A pleated cloth lampshade has a glued tape round its top edge, and this piece covers that tape and finishes the rim. The surface under it is a cone of 60.4 mm radius at the rim and 63.4 mm radius 11 mm lower, where the tape ends. It must lie flat all round without puckers, match the shade's off-white cloth, and stand warm air rising from a bulb. The shop has no shade-making machines, so it is fitted by hand, 10,000 times a year.

A straight ribbon will not lie on this surface. Between its two edges the circumference grows by 2π x 3 mm, about 19 mm, so a ribbon would gape at one edge or pucker at the other. The band is therefore cut as a flat curved sector, which rolls into exactly this cone.

It is made of the shade's own fabric with the raw edges folded under, about 0.6 mm thick in all. It covers the full 11 mm of tape and stands 0.3 mm past the rim, to hide the tape's turned edge as well.

The end laps over the start by 8 degrees, close to 9 mm, and is glued there. That is long enough to press down with a finger and needs no sewing. The band itself is glued to the tape.

The part in CadQuery (millimetres):

```python
"""Top trim, drawn upside down: z = 0 is the shade's top rim, and z runs down the shade from there."""

import math
import cadquery as cq

SHADE_H = 183
SHADE_TOP = 58
SHADE_BOTTOM = 106
LINER_T, CLOTH_T = 0.5, 0.2
LAP = [(-5, 0), (-4, 0), (0, 1), (4, 1), (8, 1)]  # a rolled strip's end climbs over its start: angles, and layers
LAP_GLUE = 0.4
PLEAT_RISE = 0.035
FOLD_LOSS = 0.55
TRIM_T, TRIM_W = 0.6, 11  # a band of the cover's cloth, its raw edges folded under; drawn as one thickness
TAPE_T = 0.3
SHADE_SLOPE = (SHADE_BOTTOM - SHADE_TOP) / SHADE_H
SLANT = math.hypot(1, SHADE_SLOPE)


def liner_r(z):
    return SHADE_TOP + SHADE_SLOPE * z


def valley_r(z):
    """Middle of the cloth, where it lies on the liner."""
    return liner_r(z) + LINER_T * SLANT + CLOTH_T / 2


def crest_r(z):
    """Outside of the pleats."""
    return valley_r(z) * (1 + PLEAT_RISE) - FOLD_LOSS


def trim_r(z):
    return crest_r(z) + TAPE_T


def lap_share(radius, thickness, start, side):
    """How much of its radius a rolled strip gains or loses at its lap."""
    return side * (thickness * SLANT + LAP_GLUE) / radius(start)


def rolled(radius, thickness, start, end, side):
    """A flat sector, rolled into a cone on radius(z) and glued with a lap on its outside (1) or inside (-1)."""
    def section(angle, share):
        r = radius((start + end) / 2) * share + thickness * SLANT / 2
        z = (start + end) / 2
        lean = math.atan(SHADE_SLOPE * share)
        half_t, half_w = thickness / 2, (end - start) * SLANT / 2
        corners = [
            (
                r + u * half_t * math.cos(lean) + v * half_w * math.sin(lean),
                z - u * half_t * math.sin(lean) + v * half_w * math.cos(lean),
            )
            for u, v in [(-1, -1), (1, -1), (1, 1), (-1, 1)]
        ]
        return cq.Workplane("XZ").transformed(rotate=(0, angle, 0)).polyline(corners).close()

    cone = section(0, 1).revolve(360 + LAP[0][0], (0, 0, 0), (0, 1, 0))
    gain = lap_share(radius, thickness, start, side)
    lap = cq.Solid.makeLoft([section(angle, 1 + layer * gain).val() for angle, layer in LAP], True)
    return cone.union(cq.Workplane(obj=lap))


TOP_TRIM = (trim_r, TRIM_T, -TAPE_T, TRIM_W, 1)

result = rolled(*TOP_TRIM)
```
